A robot's removable front lid needs something solid behind its sponge seal, or the seal would fold up instead of closing on the nose.

Datum: the lid's inner front face on the centre line; heights from the nose's flat top.

- Lid: formed ABS. At 22 up, its inside runs straight across the front to 320 each side, then slants to 425 each side at 76 back, and on rearward. Above that it narrows: the front leans 8° and the sides 4°.
- Seal: self-adhesive sponge, 25 wide and 10 thick, its upper face 16.4 up. It lies 2 to 27 back along the front, and 386 to 411 from the centre line along the sides.
- An upstand on the nose squeezes it by 3.6 mm.
- The backing ends 209 back.
- Damp; 20 a year.

The seal needs a flat face over its whole width, all along the front and both sides. One U-shaped piece gives that without joints where the sponge could step.

I cut it from flat 6 mm ABS with a router; a laser would melt the edge and give off hydrogen cyanide. It is the lid's own material, so both glue well and grow alike in the sun, and the thickness gives a 6 mm edge to bond.

Its outer edge follows the lid with 0.2 mm for glue. Because the lid narrows upward, I take that outline at the ledge's top face; the square-cut edge then clears the lid all the way down. At the underside the gap has opened to about 1 mm in front and 0.6 mm at the sides, so the glue must be a gap-filling one. The inner edge stops level with the seal's. That makes the ledge 27 mm wide in front and 39 mm at the sides, where the seal lies further in. Its outline has 30 mm corner radii.

The part in OpenSCAD (millimetres):

```openscad
// Brow ledge. Glued in the front lid; it backs the brow seal over its whole width.
// x runs rearward from the robot's middle, so the lid's inner front face lies at x = -798.8;
// z = 0 is the ledge's underside, 16.4 above the nose's flat top.

$fn = 96;

BELT_LINE = 735;
NOSE_X = -590;
HOOD_Y = 430;
HOOD_DRAFT = 4;
SKIN_T = 3;
SPONGE_W = 25;
SPONGE_T = 10;
COAMING_H = 10;
BROW_SQUEEZE = 3.6;
BROW_INSET = 5;
BROW_SIDE_INSET = 12;
RIB_T = 6;

HOOD_R = 30;
// brow: a point on each facet and the facet's normal
BROW_FACETS = [
    [[-805, 0, BELT_LINE], [-cos(8), 0, sin(8)]],
    [[-745, 405, BELT_LINE], [-0.8, 0.58, 0.14]],
];
BROW_SEAL_Z = BELT_LINE + COAMING_H - BROW_SQUEEZE;
BROW_LEDGE_Z = BROW_SEAL_Z + SPONGE_T;

// The corners of an outline that is symmetric about its x axis, from those on one side.
function both_sides(half) = [
    each half,
    for (i = [len(half) - 1 : -1 : 0]) [half[i][0], -half[i][1]]
];

// The front lid's outline at the top of its ledge, set in.
// It runs on behind NOSE_X, so that only its front corners are round there.
module brow_plan(inset, at_sides = BROW_SIDE_INSET) {
    rise = BROW_LEDGE_Z + RIB_T - BELT_LINE;
    front = BROW_FACETS[0][0][0];
    ahead = BROW_FACETS[0][1];
    x0 = BROW_FACETS[1][0][0];
    y0 = BROW_FACETS[1][0][1];
    corner = BROW_FACETS[1][1];

    x = front + (inset + rise * ahead[2]) / -ahead[0];
    y = HOOD_Y - inset - at_sides - rise * tan(HOOD_DRAFT);
    reach = -inset - rise * corner[2];

    offset(r = HOOD_R) offset(delta = -HOOD_R)
        polygon(both_sides([
            [NOSE_X + 2 * HOOD_R, y],
            [x0 + (reach - corner[1] * (y - y0)) / corner[0], y],
            [x, y0 + (reach - corner[0] * (x - x0)) / corner[1]],
        ]));
}

linear_extrude(height = RIB_T)
    difference() {
        brow_plan(SKIN_T + 0.2, 0);
        brow_plan(BROW_INSET + SPONGE_W);
        // square rear ends
        translate([NOSE_X, -HOOD_Y])
            square([3 * HOOD_R, 2 * HOOD_Y]);
    }
```
